This lever on a palletizing robot's turret works the forearm through a push rod.

Positions are (forward, up) in mm from the shoulder axis; depth is from the reducer's output face.
- Output: 118 across, nine M12 on an 84 circle, an 8 mm dowel; peak 1,950 N m. Old grease must be let out.
- Rod: a 25 mm pin, 190 from the axis. Its 36 mm eye starts 4 behind the output face and pulls with up to 22 kN.
- Room: the reducer's case starts 5 behind that face, the upper arm 30 in front.
- Swing: 35° to 165° above forward.
- Stops: at 34° a 40 mm buffer centred at (30.5, −107.1), sloping 30° down forward; at 166° a 50 mm one at (−149.7, −7.8), sloping 22° down forward.
- With the crank at 93°, an 8 mm zeroing pin passes at (105.4, −11.1).
- 60 a year.

The rod pulls beside the crank, not in its plane, so sideways bending decides the thickness. I use 25 mm S355 plate with a 6 mm pocket. At the pocket's end, next to the eye, that bending alone gives at most 22,000 × 28.5 / (85 × 19²/6) = 123 MPa.

The profile is laser-cut: a 126 mm hub round the output, a 74 mm eye round the pin, and straight flanks between. One flank is itself the upper stop face and lies flat on its buffer at 166°. A heel grows from the hub for the lower stop, and the zeroing hole sits in it.

Milling then adds the 118 mm pilot, 3 mm deep, with an O-ring groove, and the pocket on the other side, which saves weight inside a 10 mm rim. Grease leaves through a well and a cross bore to the hub's edge, tapped for a plug.

The model, in FreeCAD:

```python
"""Drive crank. Its heel meets the lower stop's buffer when the forearm hangs, its flank the upper stop's buffer when the forearm is up.

Drawn at 0 degrees about the output's axis, with the pin along x. z = 0 is the side toward the rod, 3 behind the output's face; z runs toward the upper arm."""

import math
import FreeCAD as App
import Part
from FreeCAD import Vector

LEG_L = 190
TAIL_ANGLE = 133
UPPER_TRAVEL = (-29, 76)
FORE_TRAVEL = (-98, 32)
STOP_GAP = 1
MASTER_FORE, MASTER_R, MASTER_ANGLE, MASTER_PIN = -40, 106, -6, 8  # in this pose, with the flange 827 above the floor, a pin passes turret, crank and upper arm, to zero both axes
LEAD_IN, EDGE = 0.5, 1.5  # chamfers at a mouth and at a plate's rim
METRIC = {3: (0.5, 3.4, 5.5, 2.5), 4: (0.7, 4.5, 7, 3), 5: (0.8, 5.5, 8.5, 4), 6: (1, 6.6, 10, 5), 8: (1.25, 9, 13, 6), 10: (1.5, 11, 16, 8), 12: (1.75, 13.5, 18, 10)}
BUFFER, FLAT_BUFFER = (50, 20, 10, 15), (40, 10, 8, 10)
OUTPUT_D = 118
OUTPUT_PILOT = 3
OUTPUT_PCD = 84
OUTPUT_BOLTS = 9
OUTPUT_DOWEL_ANGLE = 60
DRIVE_DOWEL_D = 8
LINK_DOWEL_DEPTH = 10
FACE_RING_BORE, FACE_CORD, FACE_GROOVE_W, FACE_GROOVE_DEPTH = 102, 3, 4, 2.3  # the O-ring between an output and its link
OUTLET_R, OUTLET_D, OUTLET_THREAD, OUTLET_DEPTH = 14, 10, 11, 11  # old grease leaves through the link; its bore lies OUTLET_DEPTH in front of the output's face
STRIKE_T = 5
HEEL_SPAN, HEEL_TIP = (55, 100), 18  # the crank's heel
UPPER_DEPTH = 125
CRANK_T, CRANK_HUB_D, CRANK_POCKET, CRANK_RIM = 25, 126, 6, 10
EYE_D = 74
BALL_BEARING = (25, 42, 9)
UP, DOWN = Vector(0, 0, 1), Vector(0, 0, -1)


def polar(radius, angle):
    return radius * math.cos(math.radians(angle)), radius * math.sin(math.radians(angle))


def circle_of(pcd, count, start=0):
    return [polar(pcd / 2, start + 360 * k / count) for k in range(count)]


def past(travel, below=STOP_GAP, above=STOP_GAP):
    return travel[0] - below, travel[1] + above


PIN_D = BALL_BEARING[0]
CRANK_STOPS = [angle + TAIL_ANGLE for angle in past(FORE_TRAVEL)]
UPPER_STOPS = past(UPPER_TRAVEL)
MASTER_HOLE = polar(MASTER_R, MASTER_ANGLE - (MASTER_FORE + TAIL_ANGLE))
OUTPUT_HOLES = circle_of(OUTPUT_PCD, OUTPUT_BOLTS)


def outline(*corners, height):
    """A polygon's prism; a corner is (x, y), or (x, y, radius) if it is rounded."""
    points = [Vector(corner[0], corner[1], 0) for corner in corners]
    solid = Part.Face(Part.makePolygon(points + points[:1])).extrude(Vector(0, 0, height))
    for x, y, *radius in corners:
        if radius:
            solid = round_off(solid, radius[0], (x, y))
    return solid


def round_off(solid, radius, *spots):
    """Rounds the solid's upright edge nearest to each spot."""
    upright = [e for e in solid.Edges if e.BoundBox.XLength < 0.01 and e.BoundBox.YLength < 0.01]
    edges = [min(upright, key=lambda e: math.hypot(e.CenterOfMass.x - x, e.CenterOfMass.y - y)) for x, y in spots]
    return solid.makeFillet(radius, edges)


def seat(diameter, depth, mouth, direction):
    """A fitting bore with its lead-in."""
    return [
        Part.makeCylinder(diameter / 2, depth, mouth, direction),
        Part.makeCone(diameter / 2 + LEAD_IN, diameter / 2, LEAD_IN, mouth, direction),
    ]


def dowel_hole(diameter, depth, mouth, direction):
    """A blind reamed hole, drilled a little deeper."""
    return seat(diameter, depth, mouth, direction) + [Part.makeCylinder(diameter / 2 - 0.15, depth + 0.6, mouth, direction)]


def break_rim(solid, z):
    """Chamfers the outer edge of the faces that lie at z."""
    faces = [f for f in solid.Faces if abs(f.BoundBox.ZMin - z) < 0.01 and abs(f.BoundBox.ZMax - z) < 0.01]
    return solid.makeChamfer(EDGE, [edge for face in faces for edge in face.OuterWire.Edges])


WEDGE_OFFSET = UPPER_DEPTH / 2 + STRIKE_T + BUFFER[1]
FACE_GROOVE_D = FACE_RING_BORE + FACE_CORD


def output_seat(rim):
    """The pilot, the O-ring's groove, the holes and the grease outlet with which a link sits on a main reducer's output. rim: how far the link reaches behind its axis."""
    face = Vector(0, 0, OUTPUT_PILOT)
    tools = seat(OUTPUT_D, OUTPUT_PILOT, Vector(0, 0, 0), UP)
    groove = Part.makeCylinder((FACE_GROOVE_D + FACE_GROOVE_W) / 2, FACE_GROOVE_DEPTH, face)
    tools.append(groove.cut(Part.makeCylinder((FACE_GROOVE_D - FACE_GROOVE_W) / 2, FACE_GROOVE_DEPTH, face)))
    for x, y in OUTPUT_HOLES:
        tools.append(Part.makeCylinder(12 / 2, CRANK_T, Vector(x, y, 0)))
    x, y = polar(OUTPUT_PCD / 2, -OUTPUT_DOWEL_ANGLE)
    tools += dowel_hole(DRIVE_DOWEL_D, LINK_DOWEL_DEPTH, Vector(x, y, OUTPUT_PILOT), UP)
    tools.append(Part.makeCylinder(OUTLET_D / 2, OUTLET_DEPTH + 4, Vector(-OUTLET_R, 0, OUTPUT_PILOT)))
    port, inward = Vector(-rim, 0, OUTPUT_PILOT + OUTLET_DEPTH), Vector(1, 0, 0)
    tools.append(Part.makeCylinder(8 / 2, OUTLET_THREAD, port, inward))
    tools.append(Part.makeCylinder((8 - METRIC[8][0]) / 2, rim - OUTLET_R, port, inward))
    return tools


def loop_face(start, first_middle, first_end, second_start, second_middle, second_end):
    """Two arcs and the lines between them."""
    return Part.Face(Part.Wire([
        Part.Arc(start, first_middle, first_end).toShape(),
        Part.LineSegment(first_end, second_start).toShape(),
        Part.Arc(second_start, second_middle, second_end).toShape(),
        Part.LineSegment(second_end, start).toShape(),
    ]))


def lever_face(hub, head, length):
    """Two circles on x and the tangents between them."""
    slant = 90 - math.degrees(math.asin((hub - head) / length))
    (x0, y0), (x1, y1) = polar(hub, slant), polar(head, slant)
    return loop_face(
        Vector(x0, y0, 0), Vector(-hub, 0, 0), Vector(x0, -y0, 0),
        Vector(length + x1, -y1, 0), Vector(length + head, 0, 0), Vector(length + x1, y1, 0),
    )


def pocket_solid(hub, head, length):
    """The pocket between hub and eye, inside the lever's rim."""
    slant = 90 - math.degrees(math.asin((hub - head) / length))
    x0, y0 = polar(hub, slant - math.degrees(math.acos((hub - CRANK_RIM) / hub)))
    x1, y1 = polar(head, slant + math.degrees(math.acos((head - CRANK_RIM) / head)))
    x1 += length
    z = CRANK_T - CRANK_POCKET
    face = loop_face(
        Vector(x0, y0, z), Vector(hub, 0, z), Vector(x0, -y0, z),
        Vector(x1, -y1, z), Vector(length - head, 0, z), Vector(x1, y1, z),
    )
    solid = face.extrude(Vector(0, 0, CRANK_POCKET))
    return round_off(solid, 6, (x0, y0), (x0, -y0), (x1, -y1), (x1, y1))


(root, tip), face, heel = HEEL_SPAN, FLAT_BUFFER[1] - WEDGE_OFFSET, UPPER_STOPS[0] - CRANK_STOPS[0]
spur = outline((0, 0), (0, 3 - CRANK_HUB_D / 2), (root, face, 20), (tip, face, 4), (tip, face + HEEL_TIP, 8), (root + 10, CRANK_HUB_D / 4), height=CRANK_T)

crank = lever_face(CRANK_HUB_D / 2, EYE_D / 2, LEG_L).extrude(Vector(0, 0, CRANK_T))
crank = crank.fuse(spur.rotated(Vector(0, 0, 0), UP, heel)).removeSplitter()
crank = round_off(crank, 20, (45, -57), (-52, -36))
crank = break_rim(crank, CRANK_T)

tools = [pocket_solid(CRANK_HUB_D / 2, EYE_D / 2, LEG_L)]
tools += output_seat(CRANK_HUB_D / 2)
tools += seat(PIN_D, CRANK_T, Vector(LEG_L, 0, CRANK_T), DOWN)
tools += seat(MASTER_PIN, CRANK_T, Vector(*MASTER_HOLE, 0), UP)
for tool in tools:
    crank = crank.cut(tool)

result = crank
Part.show(result)
```
